We need the air-side shell of a brake chamber, 100,000 a year, holding 10.3 bar outdoors in road salt. Zero is the joint plane; depths run backward from it.

A rubber cup rests against this shell, with its bottom flat at 33 mm depth from about radius 38 to 57, dished 5 mm toward the joint inside that, and its wall opening to radius 79 near the joint. The cup's bead is centred at 0.5 mm depth, 7.5 mm thick at radius 84.5 and 9 mm at 88.5. It needs 10 to 30 percent squeeze against the opposite shell, whose flange face stands 2.5 mm ahead of the joint at radius 84.5 and leans 10° away from it. A V clamp with 12° flanks bears on the flange's back from radius 87 to 89, at 7 mm depth at radius 87, and its lips are 165 mm across inside.

Two steel port bosses sit outside, each with a 22 mm foot and an 18.6 mm spigot 2 mm long. One is on the axis at 44 mm depth. The other is at radius 72.5 and 28 mm depth, pointing outward and 25° backward. Air from either must always reach the rubber through a 9 mm way.

The danger is that the resting rubber seals the ports. A rib 8 mm high therefore runs from the centre, over the corner and down to the side port. It works as a duct: over the flat floor its 23 mm crown alone gives 23 × 8 = 184 mm². Beside the side port about 5 mm of depth is left, or 115 mm², against 64 mm² for a 9 mm bore. The middle is also raised 2 mm within radius 41, so air spreads behind the rubber.

The shell is 3 mm S355, blanked, drawn and restruck. Its stress at 10.3 bar is estimated at 240 MPa against a yield of 355 MPa, to be tested. The rib ends in nearly flat pads 23 mm wide for the 22 mm feet, with 19 mm holes pierced after drawing. Once the bosses are welded on, the shell is painted black against the salt.

The flange leans 10° away from the joint, so the gap opens outward and holds the bead. At radius 84.5 the gap is 3.5 + 2.5 = 6.0 mm, which squeezes the 7.5 mm bead by 20 percent; at 88.5 it is 4.2 + 3.2 = 7.4 mm, or 18 percent on 9 mm. Its back has a 2 mm land coined to the clamp's 12°. Outside the wall is 162 mm across at the flange, inside the clamp's lips.

The part in CadQuery (millimetres):

```python
"""Pressure cap."""

from math import cos, radians, sin, tan
import cadquery as cq

WALL_R = 81
CAP_T = 3
RIM_R, LAND_R, GRIP = 89, 87, 7  # from LAND_R to the rim, the back of each flange is coined to the clamp's V
FLANGE_LEAN, FLANGE_BEND = 10, 3  # the flanges open outward and dovetail the bead
FORM_R, FORM_H = 110, 50  # every pressing is drawn on a form that runs on past its trim line
CAP_H, CAP_TOP_R, CAP_BEND = 36, 64, 10
SKIRT_R, SKIRT_H, SKIRT_BLEND = 79, 15, 25
PANEL_R, PANEL_FOOT_R, PANEL_H, PANEL_BEND = 41, 47, 2, 8
RIB_H, RIB_FLAT, RIB_ROUND, RIB_FOOT = 8, 23, 13, 5
PAD_R, PAD_Z, PAD_TILT = 72.5, -28, 25
PORT_HOLE = 19
WEDGE = 12
TOP_PORT = cq.Plane(origin=(0, 0, -CAP_H - RIB_H), xDir=(1, 0, 0), normal=(0, 0, -1))
SIDE_PORT = cq.Plane(origin=(-PAD_R, 0, PAD_Z), xDir=(0, 1, 0), normal=(-cos(radians(PAD_TILT)), 0, -sin(radians(PAD_TILT))))


def flange_z(r):
    """How far the back of a flange stands from the middle of the joint."""
    return GRIP - (LAND_R - r) * tan(radians(FLANGE_LEAN))


def wedge_z(r):
    """The same for the flanks of the clamp's V."""
    return GRIP + (LAND_R - r) * tan(radians(WEDGE))


def rounded(corners):
    """An outline of (r, z, bend radius), sharp at its first and last corners."""
    outline = cq.Workplane("XZ").moveTo(*corners[0][:2])
    for before, (r, z, bend), after in zip(corners, corners[1:], corners[2:]):
        if not bend:
            outline = outline.lineTo(r, z)
            continue
        corner = cq.Vector(r, z)
        back = (cq.Vector(*before[:2]) - corner).normalized()
        ahead = (cq.Vector(*after[:2]) - corner).normalized()
        reach = bend / tan(back.getAngle(ahead) / 2)
        start, end = corner + back * reach, corner + ahead * reach
        outline = outline.lineTo(start.x, start.y).tangentArcPoint((end.x, end.y), relative=False)
    return outline.lineTo(*corners[-1][:2]).close()


def land_die(side):
    """The ring of the die that coins the land on the housing's flange (side 1) or the cap's (-1)."""
    outline = [(LAND_R - 1, wedge_z(LAND_R - 1)), (RIM_R, wedge_z(RIM_R)), (FORM_R + 1, wedge_z(RIM_R) + flange_z(FORM_R + 1) - flange_z(RIM_R)),
               (FORM_R + 1, 2 * GRIP), (LAND_R - 1, 2 * GRIP)]
    return cq.Workplane("XZ").polyline([(r, side * z) for r, z in outline]).close().revolve()


def dish(corners, inset):
    """The solid form of a round pressing, from (r, z, bend radius) on its outer skin, less inset all round."""
    # the outline starts inset beyond the axis, so that the inset brings it back onto the axis
    outline = rounded([(-inset, corners[0][1], 0)] + corners + [(-inset, corners[-1][1], 0)])
    if inset:
        outline = outline.offset2D(-inset)
    return outline.revolve()


def cap_form(inset):
    """The dish with its rib, which runs from the centre over the corner and down to the side port's pad."""
    half, top = RIB_FLAT / 2, RIB_ROUND - CAP_H - RIB_H
    end = SIDE_PORT.toWorldCoords((0, -half, -RIB_ROUND))
    heel = end - SIDE_PORT.zDir * RIB_FLAT
    knee = end.x + (end.z - top) * tan(radians(PAD_TILT))
    ends = cq.selectors.ParallelDirSelector(cq.Vector(0, 0, 1)) + cq.selectors.ParallelDirSelector(SIDE_PORT.zDir)
    hollow = (
        cq.Workplane("XZ")
        .polyline([(half, top), (half, heel.z), (heel.x, heel.z), (end.x, end.z), (knee, top)])
        .close()
        .extrude(half, both=True)
        .edges(ends)
        .fillet(half - 1)
        .shell(RIB_ROUND - inset)
    )
    rib = cq.Solid.makeSolid(hollow.solids().val().outerShell())
    body = dish([(PANEL_R, -CAP_H - PANEL_H, PANEL_BEND), (PANEL_FOOT_R, -CAP_H, PANEL_BEND), (CAP_TOP_R, -CAP_H, CAP_BEND),
                 (SKIRT_R, -SKIRT_H, SKIRT_BLEND), (WALL_R, -flange_z(WALL_R), FLANGE_BEND),
                 (FORM_R, -flange_z(FORM_R), 0), (FORM_R, FORM_H, 0)], inset)
    skin = body.val()

    def at_foot(edge):
        """Whether an edge runs where the rib meets the dish."""
        middle = cq.Vertex.makeVertex(*edge.positionAt(0.5).toTuple())
        return rib.distance(middle) < 1e-3 and skin.distance(middle) < 1e-3

    return body.union(cq.Workplane(obj=rib)).edges().filter(at_foot).fillet(RIB_FOOT + inset)


cap = (
    cap_form(0)
    .cut(cap_form(CAP_T))
    .cut(land_die(-1))
    .intersect(cq.Workplane("XY").circle(RIM_R).extrude(-2 * CAP_H))
)
for port in (TOP_PORT, SIDE_PORT):
    cap = cap.cut(cq.Workplane(port).circle(PORT_HOLE / 2).extrude(-2 * CAP_T))

result = cap
```
